Between the two horizontal slides of a probe station's microscope sits one plate, which rides on the lower slide and carries the upper. Positions are from its middle. Below, two runners 27 mm wide travel front to back, 30 mm to each side, each with four M3 threads on a 20 mm square; a drive nut takes M3 screws 4.5 mm right and 11.5 mm left. Above, two rails 80 mm long run left to right, 30 mm ahead and behind, with M3 screws 25 mm to each side. Two screw supports stand 26.7 mm to each side, each with M3 screws 4.5 mm ahead and 11.5 mm behind, and the upper drive nut sweeps between them, 0.5 mm above the plate. Each slide has a return spring that hooks onto a 3.5 mm post in this plate: the upper slide's 32 mm left and 12.5 mm ahead, the lower slide's 12.5 mm right and 40 mm behind. The microscope's 62 N acts 195 mm ahead. The lamp's cable is held at the left edge. The axes must be square to each other. Sixty plates are needed a year.

Squareness starts with the machining: the holes of both axes are made in one set-up, and the fitter only squares out the play of the screws. The plate is milled from aluminium, 90 x 90 x 8 mm. It extends 5 mm past the ends of the rails and 1.5 mm past the runners.

The upper nut passes only 0.5 mm above the surface, and the supports stand partly over the runners' screws. So all screws that go down into runners and lower nut have counterbores 3.1 mm deep, which hide their 3 mm heads and leave 4.9 mm to clamp. The holes for rails and supports are tapped right through.

The microscope tips the plate with 62 N x 0.195 m = 12 N·m. The rails pass this on as 200 N up and down, and half the weight makes it 231 N at the front one, 20 mm outside the nearest runner screws. Across that row, less its holes, 4,620 N·mm gives about 7 MPa. An M3 hole in the left edge takes a cable clip.

CAD program (FreeCAD, mm):

```python
"""Cross plate."""

import FreeCAD as App
import Part
from FreeCAD import Vector
from math import cos, radians, sin

UP = Vector(0, 0, 1)
DOWN = Vector(0, 0, -1)
RIGHT = Vector(1, 0, 0)
SIDES = (-1, 1)
PITCH = {2: 0.4, 2.5: 0.45, 3: 0.5, 4: 0.7, 5: 0.8, 6: 1, 8: 1.25}
CLEAR = {2: 2.4, 2.5: 2.9, 3: 3.4, 4: 4.5, 5: 5.5, 6: 6.6}
COUNTERBORE = {2: 4.1, 3: 6.2, 4: 7.6, 5: 9.5, 6: 11}


def polar(radius, angle):
    return radius * cos(radians(angle)), radius * sin(radians(angle))


def both(half):
    return -half, half


CLIP_REACH = 8
SPRING_POST_D = 3.5
TRANSPORT_T = 8
TRANSPORT_HALF, SCOPE_TRAVEL = 45, 25.4
GUIDE_Y = 30
GUIDE_HOLES = (-25, 0, 25)
RUNNER_HOLES = [(x, y) for x in both(10) for y in both(10)]
FINE_NUT_L = 18
FINE_SCREWS = [(0, y) for y in both(8)]
FINE_Y = 3.5
PILLOW_L = 10
PILLOW_AT = (FINE_NUT_L + SCOPE_TRAVEL + PILLOW_L) / 2
RETURN_POSTS = [(-32, -12.5), (40, -12.5)]  # fixed and moving end of the spring that takes up the screw's play


def drilled(points, way, *steps):
    """Holes that enter at the points and run that way, in (diameter, depth) steps."""
    return [Part.makeCylinder(d / 2, depth, p, way) for p in points for d, depth in steps]


def tapped(points, way, d, depth, through=False):
    return drilled(points, way, (d, depth), *([] if through else [(d - PITCH[d], depth + 2 * PITCH[d])]))


def clearance(points, way, d, depth, sink=0):
    return drilled(points, way, (CLEAR[d], depth), *([(COUNTERBORE[d], sink)] if sink else []))


def at_x(x, points):
    return [Vector(x, y, z) for y, z in points]


def at_z(z, points):
    return [Vector(x, y, z) for x, y in points]


def shifted(points, by):
    return [(u + by[0], v + by[1]) for u, v in points]


def quarter_turned(points):
    return [(-v, u) for u, v in points]


def clip_screws(clips):
    return [(x + polar(CLIP_REACH, turn + 90)[0], y + polar(CLIP_REACH, turn + 90)[1]) for x, y, turn in clips]


GUIDE_SCREWS = [(x, s * GUIDE_Y) for s in SIDES for x in GUIDE_HOLES[::2]]
RUNNER_SCREWS = [(x, s * GUIDE_Y + y) for s in SIDES for x, y in RUNNER_HOLES]
PILLOW_SCREWS = [hole for s in SIDES for hole in shifted(FINE_SCREWS, (s * PILLOW_AT, FINE_Y))]
FINE_NUT_SCREWS = shifted(FINE_SCREWS, (0, FINE_Y))
CROSS_CLIPS = [(-38, TRANSPORT_T / 2 + CLIP_REACH, 180)]  # on the cross plate's left edge: y, z of the lamp cable

plate = Part.makeBox(2 * TRANSPORT_HALF, 2 * TRANSPORT_HALF, TRANSPORT_T, Vector(-TRANSPORT_HALF, -TRANSPORT_HALF, 0))
plate = plate.makeFillet(2, [e for e in plate.Edges if e.BoundBox.ZLength > TRANSPORT_T / 2])

holes = clearance(at_z(TRANSPORT_T, quarter_turned(RUNNER_SCREWS + FINE_NUT_SCREWS)), DOWN, 3, TRANSPORT_T, sink=3.1)
holes += tapped(at_z(0, GUIDE_SCREWS + PILLOW_SCREWS), UP, 3, TRANSPORT_T, through=True)
holes += drilled(at_z(0, RETURN_POSTS[:1] + quarter_turned(RETURN_POSTS[1:])), UP, (SPRING_POST_D, TRANSPORT_T))
holes += tapped(at_x(-TRANSPORT_HALF, clip_screws(CROSS_CLIPS)), RIGHT, 3, 7)

result = plate.cut(holes).removeSplitter()
Part.show(result)
```
